Four of these struts join a spraying drone's body to its two skids. Each is splayed 21.5° from upright.

All distances run down the strut's axis from the underside of the body.
- Upper socket: 20.1 mm bore with its floor at 12 mm and its mouth at 38 mm. An M3 cross bolt lies at 28 mm.
- Tank clamp: grips a 20 mm round over 11 mm, centred at 94 mm.
- Lower tee: 20.1 mm bore with its mouth at 351.5 mm and its floor at 383 mm. An M3 cross bolt lies at 365.5 mm.
- Skid axis: at 395.5 mm.

Both bolts lie in the plane of the splay. A hard landing puts 100 N straight up on each foot, and the skid may slide outward freely. The drone is rinsed daily. The yearly need is 800, and every gram counts.

Bending at the upper socket's mouth governs. The foot is 357.5 mm further down the strut, so it stands 357.5 × sin 21.5° = 131 mm to the side, and 100 N makes 13.1 N m.

A round tube suits both bores and the clamp. In 20 x 0.8 mm, with a section modulus of 223 mm³, the stress is 59 MPa. Aluminium 6061-T6 yields at about 275 MPa, so the thin wall has ample reserve for a rough landing. The tube is anodised because it is wetted every day.

The length follows from the two floors: 371 mm. Saw cuts square to the axis are enough, since both ends simply stand on those floors.

Two 3.4 mm holes take the M3 bolts, 17.5 mm from the lower end and 16 mm from the upper. A jig drills both in one plane, otherwise the second bolt wouldn't pass. Both holes lie inside the fittings, away from the most heavily bent section.

The part in build123d (millimetres):

```python
"""Leg. Its lower end lies on z = 0, and z runs up the strut toward the body."""

import math
from build123d import *

M3_CLEAR = 3.4
ARM_Z = 410
PLATE_T = 2
CLAMP_H = 44
DECK_Z = ARM_Z - CLAMP_H / 2
BELLY_Z = DECK_Z - PLATE_T
SLEEVE_D = 36
SKID_Z = SLEEVE_D / 2
LEG_D = 20
LEG_WALL = 0.8
LEG_SPLAY = 21.5
LEG_SPAN = (BELLY_Z - SKID_Z) / math.cos(math.radians(LEG_SPLAY))
SOCKET_FLOOR = 12
SOCKET_BOLT = 28
TEE_FLOOR = 12.5
TEE_BOLT = 30
LEG_L = LEG_SPAN - SOCKET_FLOOR - TEE_FLOOR
LEG_HOLES = (TEE_BOLT - TEE_FLOOR, LEG_L - SOCKET_BOLT + SOCKET_FLOOR)
outside = LEG_D
wall = LEG_WALL
length = LEG_L
cross_holes = LEG_HOLES

with BuildPart() as cut:
    with BuildSketch():
        Circle(outside / 2)
        Circle(outside / 2 - wall, mode=Mode.SUBTRACT)
    extrude(amount=length)
    for z in cross_holes:
        with Locations((0, 0, z)):
            Cylinder(M3_CLEAR / 2, 2 * outside, rotation=(0, 90, 0), mode=Mode.SUBTRACT)

result = cut.part
```
